On a walking toy robot this piece is the right half of a collar round the chin; in the kit's dinosaur it becomes half of the mouth. Two pegs point outward from the neck, both starting 19 mm from the robot's middle plane. One is 3.6 mm across and 6 mm long. The other, 11.5 mm ahead of it along the jaw, is 2.8 mm across and 3 mm long. The head reaches 19.4 mm from the middle plane beside the pegs, and a face mask fills the inside up to 14.4 mm from that plane and 20 mm ahead of the rear peg. The mask's chin, 6.6 mm to each side of the plane, passes between the collar's halves and reaches 25 mm ahead of that peg along the jaw. The jaw carries only its own weight, but mustn't droop, and a child pushes it on and pulls it off with no more than 20 N. Yearly quantity: 200,000.

Two tight fits on one piece would double the force and ask for an exact 11.5 mm between them. So only the front peg is gripped, in a socket with three ribs 0.1 mm tight.

The rear peg lies in a slot 6.4 mm high that is open to the back. Draft widens the slot outward, so in the outer wall, where the peg bears, its lower edge is 0.37 mm under the peg. The nose can drop by only 0.37 / 11.5, or 1.8 degrees, before the slot stops it. The same opening lets the jaw go on without lining up two holes.

The body is an ABS moulding with 1.2 mm walls, hollow and open toward the head. It passes the head at 19.9 mm from the middle plane, bends inward in front of the mask and ends 7 mm from the middle. The outside edges are rounded by 0.8 mm for small hands.

CAD program (build123d, mm):

```python
"""Right jaw, with a slot for the rear peg. x runs from the robot's middle plane, y and z from the rear peg's axis, and the nose points to -y.
It is drawn on the +x side and mirrored at the end."""

import functools
from math import radians, tan
from build123d import *

RIB = 1.2
DRAFT, SLIM_DRAFT = 1, 0.6  # of walls; of ribs, pegs and sockets
LEAD = 0.3  # lead-in of pegs and sockets
SLIP = 0.14
PEG_GRIP = 0.1
PEG_GRIP_W = 0.1
PEG_GRIP_L = 1.2
KNEE = 11.5
KNEE_PEG_D = 2.8
KNEE_X = 19
JAW_SIDE = [(-30, -3.2), (1.5, -3.8, 2.5), (4.6, -0.5, 2), (4, 8.6, 2), (-6, 9.2, 2), (-12, 3.1, 1.5), (-30, 3.1)]
JAW_OUT = [(7, -28.4), (21.2, -26.8, 3), (24.6, -14.5, 10), (25, 7)]
JAW_IN = [(19.9, 7), (19.9, -12), (16.8, -21), (7, -21.8)]
JAW_HOOK_W = 6.4


def side(x):
    return Plane.YZ.offset(x)


def level(z):
    return Plane.XY.offset(z)


def outline(points):
    """A polygon; a point's third number rounds that corner."""
    with BuildSketch() as sketch:
        Polygon(*[p[:2] for p in points], align=None)
        for point in points:
            if len(point) > 2:
                fillet(sketch.vertices().sort_by_distance((*point[:2], 0))[0], point[2])
    return sketch.sketch


def inset(points, by):
    """The polygon with every side moved inward."""
    turn = 1 if sum(a[0] * b[1] - b[0] * a[1] for a, b in zip(points, points[1:] + points[:1])) > 0 else -1
    moved = []
    for before, point, after in zip(points[-1:] + points[:-1], points, points[1:] + points[:1]):
        a, b = (Vector(p[1] - q[1], q[0] - p[0]).normalized() * turn for p, q in ((before, point), (point, after)))
        shift = (a + b) * by / (1 + a.dot(b))
        moved.append((point[0] + shift.X, point[1] + shift.Y, *(max(r - by, 0.3) for r in point[2:])))
    return moved


def disc(d, at=(0, 0)):
    with BuildSketch() as sketch:
        with Locations(at):
            Circle(d / 2)
    return sketch.sketch


def socket(d, depth, reach, grip=PEG_GRIP_L, tight=PEG_GRIP, crest=PEG_GRIP_W):
    """The room of a push fit along z for a peg that goes in so far: a drafted bore that pilots it, and three pointed ribs that grip its end.
    The boss springs between the ribs, so that they last through rebuilding."""
    start, r, mouth = reach - LEAD - grip, (d - tight) / 2, (d + SLIP) / 2 + depth * tan(radians(SLIM_DRAFT))
    with BuildPart() as part:
        revolve(Plane.XZ * outline([(0, 0), (mouth + LEAD, 0), (mouth, LEAD), ((d + SLIP) / 2, depth), (0, depth)]), Axis.Z)
        with BuildSketch(level(start)):
            with PolarLocations(r - crest / 2, 3, 30):
                Polygon((0, 0), (0.5, -0.5), (0.5, 0.5), align=None)
            Circle(r, mode=Mode.SUBTRACT)
        extrude(amount=depth - start, mode=Mode.SUBTRACT)
    return part.part


def outward(x, at):
    return Plane((x, *at), x_dir=(0, 1, 0), z_dir=(1, 0, 0))


def border(faces):
    """The edges round a patch of faces."""
    edges = [edge for face in faces for edge in face.edges()]
    return [edge for edge in edges if sum(edge.is_same(other) for other in edges) == 1]


def mirrored(piece):
    with BuildPart() as part:
        add(piece.mirror(Plane.YZ))
    return part.part


def jaw_body(wall):
    """Along y from the rear peg's axis, less so much wall; it is open toward the head."""
    tip, top = JAW_OUT[0], JAW_OUT[-1][0]
    plan = [(0, tip[1] - 0.8), *JAW_OUT[1:], (0, JAW_OUT[-1][1])]
    with BuildPart() as part:
        extrude(side(tip[0] - 1) * outline(inset(JAW_SIDE, wall)), top, taper=SLIM_DRAFT)
        extrude(outline(inset(plan, wall)), 12, both=True, mode=Mode.INTERSECT)
    return part.part


def jaw_inside():
    """What lies between the jaw's rim and the head."""
    rim, tip = JAW_IN[0][0], JAW_IN[-1][0]
    return outline([(rim, 50), *JAW_IN[1:], (tip, -50), (-20, -50), (-20, 50)])


@functools.cache
def jaw_shell():
    corner, tip = JAW_IN[2:]
    with BuildPart() as part:
        add(jaw_body(0))
        outside = part.faces().filter_by(lambda f: abs(f.normal_at().Z) < 1e-4 and f.normal_at().X > 0.018)
        fillet([e for e in border(outside) if e.center().X > tip[0]], 0.8)
        with BuildPart(mode=Mode.SUBTRACT):
            add(jaw_body(RIB))
            extrude(outline([(tip[0] - 2, tip[1] - 1), (30, tip[1] - 1.4), (30, corner[1] + 0.3), (tip[0] - 2, corner[1] - 0.2)]), 12, both=True, mode=Mode.SUBTRACT)
        extrude(jaw_inside(), 12, both=True, mode=Mode.SUBTRACT)
        extrude(side(KNEE_X) * disc(KNEE_PEG_D + 2.2, (-KNEE, -0.1)), 4.6, taper=-DRAFT)
        add(outward(KNEE_X, (-KNEE, 0)) * socket(KNEE_PEG_D, 3.6, 3), mode=Mode.SUBTRACT)
    return part.part


with BuildPart() as part:
    add(jaw_shell())
    extrude(side(JAW_IN[0][0]) * outline([(-2.4, -2.1, 2), (8, -2.1), (8, JAW_HOOK_W - 2.1), (-2.4, JAW_HOOK_W - 2.1, 3)]), 6, taper=-DRAFT, mode=Mode.SUBTRACT)

result = mirrored(part.part)
```
